- Job: keep a live terminal stud central in the hole of an earthed metal case, and insulate it from the hole's edge.
- Datum: the top of the steel plate that the stud screws into. Heights run up from there.
- 0 to 2.0 mm: a ceramic roof with a 9 mm hole.
- 2.0 to 2.8 mm: the case wall, also with a 9 mm hole.
- 2.8 to 4.8 mm: a loose insulating washer with a 7.3 mm bore. A live steel washer presses on top of it.
- Stud: 4.83 mm across, with a plain shank up to 4.5 mm.
- The stack is clamped with 700 N, and none of that may pass through this piece.
- Surface path from the live steel washer to the case: at least 2.5 mm.
- About 215 °C. 20,000 a year, two to a heater.

A straight sleeve would leave a direct joint from the steel washer down to the case. A step breaks that line: a wide body fills the 9 mm holes, and a narrower neck nests in the insulating washer. The surface path then runs 2 mm down the washer's bore and 0.85 mm out beneath it, about 2.8 mm in all.

The body is 8.7 mm across and 2.6 mm high, so it covers the hole's edge but stops 0.2 mm below the case's top. The neck is 7.1 mm across and 1.8 mm high. The total of 4.4 mm is 0.4 mm less than the clamped stack, so the brittle piece carries no clamp load.

The 5 mm bore holds the stud within 0.1 mm of the bush's axis and leaves a 1.05 mm wall at the neck. Steatite stands the heat. With its step at one end and a plain bore, the shape dry-presses along its axis without undercuts.

The part in build123d (millimetres):

```python
"""Bush. Its body lines the holes of the ceramic roof and the case, and its neck nests in the insulating washer: 2.8 of creepage from the steel washer to the case."""

from build123d import *

WALL = 0.8
STUD_HOLE = 9
ROOF = 2
BUSH_D, BUSH_BORE, BUSH_L = STUD_HOLE - 0.3, 5, ROOF + WALL - 0.2  # it takes none of the clamp
NECK_D = 7.1
NECK_L = 1.8

with BuildPart() as bush:
    with BuildSketch():
        Circle(BUSH_D / 2)
    extrude(amount=BUSH_L)
    with BuildSketch(Plane.XY.offset(BUSH_L)):
        Circle(NECK_D / 2)
    extrude(amount=NECK_L)
    Hole(BUSH_BORE / 2)

result = bush.part
```
